Four hundred of these a year close the top of a brushless motor and steady the end of its shaft. The motor's can is 54 mm outside with a 50.05 mm bore, and has three radial holes for M3 screws, at 90, 210 and 330°, 3.5 mm below its rim; with heights from that rim, an 8 x 16 x 5 mm bearing sits on the shaft from −7 to −2 mm, and rotor and nut stay below −8 mm, and the stator's windings below −9 mm. The shaft's thrust is taken elsewhere, and it must be free to grow with heat. On top, at +2 mm, the bell carries either a 46 mm brake of 2 N m, held by M3 screws at 30, 150 and 270° on a 39 mm circle, or an angle sensor with two M3 screws at 0 and 180° on the same circle.

The bearing has to run true to the stator, so the 50 mm spigot and the 16 mm bearing seat are turned in one chucking, from 6061 bar. The spigot enters the can by 7 mm, and a 54 mm flange rests on the rim.

The seat is 5.5 mm deep for a 5 mm bearing. It is bored to H7 (16.000 to 16.018 mm), so that the outer ring slides in it, and that half millimetre lets the shaft lengthen without loading the bearing endways. A 12 mm hole passes the shaft.

Radial screws hold the bell, which leaves the top face free for brake or sensor. The threads in the spigot are 7 mm deep. On top, a recess 46.04 mm across and 1.5 mm deep centres the brake, so its screws only clamp and resist turning: 2 N m / 19.5 mm / 3 = 34 N each. All five M3 threads go through the 9 mm floor. One bell therefore suits motors with and without a brake.

CAD program (FreeCAD, mm):

```python
"""End bell."""

import math
import FreeCAD as App
import Part
from FreeCAD import Vector

CAN_D = 54
CAN_H = 58
STATOR_D = 50
BELL_Z, BELL_TOP, BELL_SCREW_Z, BELL_SCREW_ANGLES = 51, 60, 54.5, (90, 210, 330)
BRAKE_D = 46
BRAKE_SCREW_R = 19.5
BRAKE_SCREW_ANGLES = (30, 150, 270)
ENCODER_SCREWS = [(-19.5, 0), (19.5, 0)]
BELL_SEAT = 16
PITCH = {3: 0.5, 4: 0.7, 5: 0.8, 6: 1, 8: 1.25}


def polar(radius, angle):
    return radius * math.cos(math.radians(angle)), radius * math.sin(math.radians(angle))


def turned(*profile):
    """A profile of (radius, z), revolved about z."""
    points = [Vector(r, 0, z) for r, z in profile]
    face = Part.Face(Part.makePolygon(points + points[:1]))
    return face.revolve(Vector(0, 0, 0), Vector(0, 0, 1), 360)


def tapped(d, mouth, direction, depth, blind=True):
    """Threads at their major diameter; the tap drill of a blind one goes three pitches deeper."""
    hole = Part.makeCylinder(d / 2, depth, mouth, direction)
    if blind:
        end = mouth + direction * depth
        hole = hole.fuse(Part.makeCylinder((d - PITCH[d]) / 2, 3 * PITCH[d], end, direction))
    return hole


BRAKE_SCREWS = [polar(BRAKE_SCREW_R, angle) for angle in BRAKE_SCREW_ANGLES]


def make_end_bell():
    """Its rim pilots the brake. The bearing has 0.5 of float. Heights are from the can's foot: the can's rim is at z = 58."""
    spigot, pilot, rim, seat = STATOR_D / 2, BRAKE_D / 2 + 0.02, BELL_TOP + 1.5, BELL_Z + 5.5
    bell = turned((8.3, BELL_Z), (spigot - 0.5, BELL_Z), (spigot, BELL_Z + 0.5), (spigot, CAN_H), (CAN_D / 2, CAN_H), (CAN_D / 2, rim - 2),
                  (CAN_D / 2 - 2, rim), (pilot, rim), (pilot, BELL_TOP), (6, BELL_TOP), (6, seat), (BELL_SEAT / 2, seat), (BELL_SEAT / 2, BELL_Z + 0.3))   # bearing 688
    for x, y in ENCODER_SCREWS + BRAKE_SCREWS:
        bell = bell.cut(tapped(3, Vector(x, y, BELL_TOP), Vector(0, 0, -1), BELL_TOP - BELL_Z, blind=False))
    for angle in BELL_SCREW_ANGLES:
        x, y = polar(1, angle)
        mouth = Vector(x * (spigot + 1), y * (spigot + 1), BELL_SCREW_Z)
        bell = bell.cut(tapped(3, mouth, Vector(-x, -y, 0), 8))
    return bell


result = make_end_bell()
Part.show(result)
```
